A demolition arm's boom turns on a 60 mm pin that stands still in two upright deck cheeks, and each cheek needs a seat for it. On the side of its retaining cap the pin ends flush with the cheek's outer face, and tapers over its last 4 mm. The cheek is 20 mm thick and rounded to a radius of 95 about the pin; on its outer face the seat must back the pin's 76 mm head or a 96 mm retaining cap, plus a stop bar lying between 35.5 and 45.5 mm from the pin's centre, and on its inner face the boom's hub runs with 0.5 mm of play. With the lift cylinders blocked each seat carries up to 125 kN; both must line up across a 200 mm gap after the deck is welded, and twenty are made a year.

A ring of S355, turned from hollow bar, is welded into the cheek. The large cheek then needs only a laser-cut opening with 0.4 mm of play, and the ring brings a bore that is already round.

It is 20 mm long, flush with both faces of the cheek, so the hub keeps its play. On the cap's side the pin's taper and the inner chamfer leave 15 mm of contact. On 60 × 15 mm the load makes 125,000 / 900 = 139 MPa, which S355 bears with a pin that does not turn in it.

The outside is 110 mm. That backs the whole 96 mm cap and gives the stop bar a flat place to be welded, and it still leaves 40 mm of cheek around the ring. Both outer edges have 4 mm bevels for the weld.

Plain 1 mm chamfers would be too shallow. Filled 1 mm deep on both faces, the weld would carry 125,000 / (2 × π × 110 × 1) = 181 MPa, too much for a weld that is loaded over and over. At 4 mm it carries 45 MPa, and the bevels still leave a flat 102 mm across for cap and stop bar.

Welding pulls the two cheeks out of line, so both bores are finished together afterwards. A ring turned to 60 mm would leave nothing to cut, so this one is drawn, turned and welded in with a 57 mm bore, then bored to 60 mm in line with its twin. That cuts away the bore's 1 mm chamfers, so they are cut again, to lead the pin in.

The part in CadQuery (millimetres):

```python
"""Foot pin tube."""

import cadquery as cq

LUG_T = 20
WELD_BEVEL = 4  # the weld fills it on both faces
BORING_STOCK = 3  # on the diameter; it is bored away in line with the twin, after welding


def pin_tube(pin, outside, length, lead=1, bevel=1, stock=0):
    """A welded-in seat in which a pin stands still."""
    return (
        cq.Workplane("XY")
        .circle(outside / 2)
        .circle((pin - stock) / 2)
        .extrude(length)
        .faces("|Z")
        .edges(cq.selectors.RadiusNthSelector(1))
        .chamfer(bevel)
        .faces("|Z")
        .edges(cq.selectors.RadiusNthSelector(0))
        .chamfer(lead)
    )


result = pin_tube(60, 110, LUG_T, bevel=WELD_BEVEL, stock=BORING_STOCK)
```
